- Worm wheel of a rotary table: one table turn for 180 worm turns.
- Datum: the table's axis, at the height of the worm's axis.
- Worm: steel, about 30 HRC, single right-hand start, module 1, pitch diameter 18 mm, 99 mm from the table's axis.
- Spindle: a 102 mm pilot, and a flange whose underside lies 5 mm above the datum. Six M5 screws come down through the flange on a 120 mm circle, the first at 30 degrees.
- Housing: 186 mm bore around the wheel; a fixed ring lies 5.9 mm below the datum.
- Torque: 20 N m rated, 40 N m peak, both ways, at up to 25 degrees a second.
- Packed with lithium grease.
- 30 wheels a year.

At 20 N m the teeth carry 20 / 0.09 = 222 N, and twice that at peak, sliding on steel all the time. Phosphor bronze suits that contact and wears before the worm does.

The wheel has 180 teeth of module 1 and is 10 mm wide, from the flange down to 0.9 mm above the fixed ring. It is turned from tube, because the 102 mm bore would waste nearly a third of a solid bar.

Straight teeth would touch the worm only at a point. The rim is therefore turned hollow to an 8 mm radius and the teeth are gashed. A hob of the worm's size then sinks 0.28 mm further at the middle, which wraps the flanks round the worm over 4.8 mm.

The outside is 182.6 mm, which leaves 1.7 mm to the housing. Six M5 threads run through the full width. The teeth are hobbed with the wheel held on its bore, so they run true to the bore.

The model, in build123d:

```python
"""Azimuth wheel. Its underside is at z = 0, so the datum, at the height of the worm's axis, is at z = 5."""

import math
from functools import cache
from types import SimpleNamespace as Sizes
from build123d import *

WAYS = {"+X": (1, 0, 0), "-X": (-1, 0, 0), "+Y": (0, 1, 0), "-Y": (0, -1, 0), "+Z": (0, 0, 1), "-Z": (0, 0, -1)}


def circle(d, count, start=0):
    angles = [math.radians(start + 360 * k / count) for k in range(count)]
    return [(d / 2 * math.cos(a), d / 2 * math.sin(a)) for a in angles]


def on(side, level, points=((0, 0),)):
    """Places on the face that looks to `side`, their z pointing out of it; points give the other two coordinates."""
    k = "XYZ".index(side[1])
    return [Plane((*p[:k], level, *p[k:]), x_dir=(0, 1, 0) if k == 0 else (1, 0, 0), z_dir=WAYS[side]).location for p in points]


PITCH = {3: 0.5, 4: 0.7, 5: 0.8, 6: 1, 8: 1.25}
BEARINGS = {"7001": (12, 28, 8), "719/8": (8, 19, 6), "719/5": (5, 13, 4), "6000": (10, 26, 8), "608": (8, 22, 7),
            "6806": (30, 42, 7), "RB9016": (90, 130, 16), "RB4010": (40, 65, 10)}
LEAD_IN = 0.5
FINE_WORM, COARSE_WORM = 0.5, 1  # modules
WORM_QUOTIENT, PRESSURE_ANGLE, BACKLASH = 18, 20, 0.04  # the worm's pitch diameter, and what comes off its thread and off the wheel's teeth, in modules
HOB_OVER, THROAT = 1.25, 0.28  # the hob's tip over the worm's pitch circle, in modules; how far the hob sinks below a wheel's gashes
LEAD_ANGLE = math.degrees(math.atan(1 / WORM_QUOTIENT))
TEETH = 180
TABLE_GAP = 0.5
LARGE = Sizes(name="Azimuth", module=COARSE_WORM, motor=57, half=100, right=120, height=52, table_top=65, worm_z=33, wheel_w=10, room=186,
              ring="RB9016", ring_z=6, shoulder=102, clear=118, bore=72, flange=136, flange_t=8, clamp=160, clamp_t=4, inner_clamp=(66, 5),
              clamp_screws=(4, 12, circle(146, 8, 22.5)), wheel_screws=(5, 16, circle(120, 6, 30)), foot_screws=(4, 12, circle(81, 6)), table_screws=(5, 16, circle(87, 6)),
              mounts=(6, 50, 12, [(-86, -86), (-86, 86), (66, -90), (66, 90)]), dowels=(6, [(-86, -60), (-86, 60)]), tick_step=2,
              worm_face=58, worm_l=24, worm_body=12, worm_bearing="719/8", bearing_at=43, worm_end=6, bush=25, bush_l=20, bush_flange=(30, 5), bar_hole=3, bush_clear=15, eccentric=0.5,
              shim=12, nipple_x=45, motor_y=-112, coupling="8x6", coupling_at=25, drive_end=27)
SMALL = Sizes(name="Gimbal", module=FINE_WORM, motor=42, half=50, right=61, height=32, table_top=43, worm_z=21, wheel_w=6, room=93,
              ring="RB4010", ring_z=4, shoulder=48, clear=57, bore=22, flange=68, flange_t=4.5, clamp=84, clamp_t=2.5, inner_clamp=(19, 3.5),
              clamp_screws=(3, 8, circle(75, 6)), wheel_screws=(3, 10, circle(58, 6, 30)), foot_screws=(4, 10, circle(31, 4, 45)), table_screws=(4, 12, circle(35, 4, 45)),
              mounts=(4, 35, 4.5, [(-42, -42), (-42, 42), (33, -43), (33, 43)]), dowels=(4, [(0, -42), (0, 42)]), tick_step=5,
              worm_face=50, worm_l=14, worm_body=7, worm_bearing="719/5", bearing_at=34, worm_end=4, bush=16, bush_l=20, bush_flange=(19, 4), bar_hole=2, bush_clear=10.5, eccentric=0.3,
              shim=8, nipple_x=25, motor_y=-78, coupling="5x4", coupling_at=14, drive_end=15)
STAGES = {"large": LARGE, "small": SMALL}
PILOT_H = 1.5
for s in STAGES.values():
    s.centres = s.module * (TEETH + WORM_QUOTIENT) / 2
    s.ring_top = s.ring_z + BEARINGS[s.ring][2]
    s.floor, s.wheel_top, s.table_z = s.ring_top + 1, s.worm_z + s.wheel_w / 2, s.height + TABLE_GAP
    s.spindle_top, s.lock_y = s.table_z + PILOT_H, (s.worm_face - s.bush_l + s.bearing_at) / 2


def throat(module, teeth):
    """The hollow in a wheel's rim that wraps the worm: how far its centre lies from the axis, and its radius."""
    return module * (teeth + WORM_QUOTIENT) / 2, module * (WORM_QUOTIENT / 2 - 1)


def cut_round(*outline):
    """Cuts a hole whose wall runs through the (diameter, depth) points."""
    points = [(0, 0, -outline[0][1]), *[(d / 2, 0, -z) for d, z in outline], (0, 0, -outline[-1][1])]
    add(Solid.revolve(Face(Wire.make_polygon(points)), 360, Axis.Z), mode=Mode.SUBTRACT)


def tapped(places, m, depth, blind=True, pitch=None):
    """A thread at its major diameter; a blind one is drilled two pitches further."""
    pitch = pitch or PITCH[m]
    with Locations(*places):
        cut_round((m, 0), (m, depth), *[(m - pitch, depth), (m - pitch, depth + 2 * pitch)] * blind)


def through_seat(places, d, length):
    with Locations(*places):
        cut_round((d + 2 * LEAD_IN, 0), (d, LEAD_IN), (d, length - LEAD_IN), (d + 2 * LEAD_IN, length))


def hob_reach(module, depth):
    """How far from a wheel's middle a hob of the worm's size has risen by this depth."""
    tip = module * (WORM_QUOTIENT / 2 + HOB_OVER)
    return math.sqrt(tip ** 2 - (tip - depth) ** 2)


def tooth_gap(module, teeth, z):
    """The gap on +x, at z from the wheel's middle, that a hob of the worm's size leaves as the wheel rolls past it."""
    pitch_r, worm_r, (centres, _) = module * teeth / 2, module * WORM_QUOTIENT / 2, throat(module, teeth)
    root, rim = centres - math.sqrt((worm_r + HOB_OVER * module) ** 2 - z ** 2), pitch_r + 1.1 * module + THROAT

    def flank(r, side):
        def cut_at(turn):
            x = centres - r * math.cos(turn)
            half = module * (math.pi / 2 + BACKLASH) / 2 + (worm_r - math.hypot(x, z)) * math.tan(math.radians(PRESSURE_ANGLE))
            return side * (turn - (r * math.sin(turn) - module / 2 * math.atan2(z, x)) / pitch_r) + half / pitch_r

        angle = side * max(cut_at(math.acos(root / r) * k / 50) for k in range(-50, 51))
        return Vector(r * math.cos(angle), r * math.sin(angle), z)

    radii = [root + (rim - root) * part for part in (0, 0.1, 0.3, 0.6, 1)]
    left, right = ([flank(r, side) for r in radii] for side in (1, -1))
    return Wire([Edge.make_spline(left), Edge.make_line(left[-1], right[-1]), Edge.make_spline(right[::-1]), Edge.make_line(right[0], left[0])])


def worm_wheel(module, teeth, width, bore):
    """Throated: tips, flanks and roots wrap the worm, so that each tooth bears along a line. Beside the throat the gaps run on at the lead angle, as gashed."""
    (centres, radius), pitch, half = throat(module, teeth), 360 / teeth, hob_reach(module, THROAT)
    beside = width / 2 + 0.1 - half
    twist = math.degrees(beside * math.tan(math.radians(LEAD_ANGLE)) / (module * teeth / 2))
    low, middle, high = (tooth_gap(module, teeth, z) for z in (-half, 0, half))
    gap = [Solid.make_loft(sections) for sections in ([Pos(0, 0, -beside) * Rot(0, 0, -twist) * low, low], [low, middle, high], [high, Pos(0, 0, beside) * Rot(0, 0, twist) * high])]
    with BuildSketch(Plane.XZ) as section:
        with Locations((bore / 4, 0)):
            Rectangle(module * (teeth / 2 + 1) + THROAT - bore / 4, width, align=(Align.MIN, Align.CENTER))
        with Locations((centres, 0)):
            Circle(radius, mode=Mode.SUBTRACT)
    sector = Solid.revolve(section.sketch.face(), pitch, Axis.Z).rotate(Axis.Z, -pitch / 2) - gap
    skin = [face for face in sector.faces() if face.geom_type != GeomType.PLANE or abs(face.normal_at().Z) > 0.5]
    with Locations((0, 0, width / 2)):
        add(Solid(Shell([face.rotate(Axis.Z, k * pitch) for k in range(teeth) for face in skin])).clean())
    through_seat(on("+Z", width), bore, width)


@cache
def make_wheel(size):
    s = STAGES[size]
    with BuildPart() as wheel:
        worm_wheel(s.module, TEETH, s.wheel_w, s.shoulder)
        tapped(on("+Z", s.wheel_w, s.wheel_screws[2]), s.wheel_screws[0], s.wheel_w, blind=False)
    return wheel.part


result = make_wheel('large')
```
